- Context: a floor robot has five small obstacle sensors. Each is a board with an infrared emitter and a receiver side by side, looking out through a dark window.
- Needed: something that keeps the emitter's light from reaching the receiver directly, and aims both straight ahead.
- Datum: the point midway between the two components, on the board's face (mm).
- Components: 7 apart, 5.3 tall, each needing a room of 4.6 along the pair by 4.2 across.
- Board: 20 wide; its edges are gripped beyond 8.5 each side. It extends 10 below the datum and 6 above.
- A moving bumper comes as near as 5.6 ahead of the board's face. At the two boards that look sideways its wall comes as near as 2.8, but has an opening there: with the wall at its nearest, this is 7.7 high, centred on the datum, and reaches at least 7.9 each way along the pair.
- No load. The board has no holes to spare.
- 500,000 a year.

Direct light between the two components would look like an obstacle, so each gets its own tunnel in one block of black ABS. The ABS must be coloured with carbon black, which absorbs stray infrared; a dye that only looks black can let it through, as the dark window does. At half a million a year a small moulding costs little.

The block is 5.4 mm long. That is just over the components' 5.3, so neither can shine sideways over the wall, and it still clears the pressed bumper. On the two side boards it does so by entering the bumper's opening, with some 0.5 mm to spare above and below.

Each tunnel is 4.7 x 4.3 mm at the board and opens slightly outward, which lets the mould's pins withdraw. Between the tunnels stands a web of about 2.2 mm, the thickest wall, because that is where light would leak. The outer walls are about 1.1 mm.

At 13.9 x 6.6 mm, the block fits between the grips on the board. It is flat underneath and glued down, since there is no hole for a screw or peg.

The model, in FreeCAD:

```python
"""Eye holder. Lies on its board, about the point between emitter and receiver."""

import math
import FreeCAD as App
import Part
from FreeCAD import Vector

SIDES = (1, -1)  # toward +x, toward -x
DRAFT = 0.6
LENS_PITCH = 7
TUNNEL_W = 4.7
TUNNEL_H = 4.3
HOLDER_L = 5.4


def rect(x0, x1, y0, y1, r):
    (x0, x1), (y0, y1) = sorted((x0, x1)), sorted((y0, y1))
    return [(x0 + r, y0 + r, r), (x1 - r, y0 + r, r), (x1 - r, y1 - r, r), (x0 + r, y1 - r, r)]


def outline(corners, z, grow=0):
    """The wire at height z, led anticlockwise round the corner circles (x, y, r) of a rectangle."""
    bends = []
    for i, (x, y, r) in enumerate(corners):
        angles = [math.radians(180 + 90 * i + turn) for turn in (0, 45, 90)]
        bends.append([Vector(x + (r + grow) * math.cos(a), y + (r + grow) * math.sin(a), z) for a in angles])
    edges = []
    for bend, following in zip(bends, bends[1:] + bends[:1]):
        edges.append(Part.Arc(*bend).toShape())
        edges.append(Part.LineSegment(bend[-1], following[0]).toShape())
    return Part.Wire(edges)


def prism(corners, start, end, grow=0, draft=DRAFT):
    """An outline extruded from start to end, narrowing by the draft."""
    shrink = abs(end - start) * math.tan(math.radians(draft))
    return Part.makeLoft([outline(corners, start, grow), outline(corners, end, grow - shrink)], True, True)


half, reach = TUNNEL_H / 2, LENS_PITCH / 2 + TUNNEL_W / 2
holder = prism(rect(-reach - 1.1, reach + 1.1, -half - 1.15, half + 1.15, 1.2), 0, HOLDER_L)
for side in SIDES:
    holder = holder.cut(prism(rect(side * reach, side * (reach - TUNNEL_W), -half, half, 0.3), HOLDER_L, 0, grow=0.06))

result = holder
Part.show(result)
```
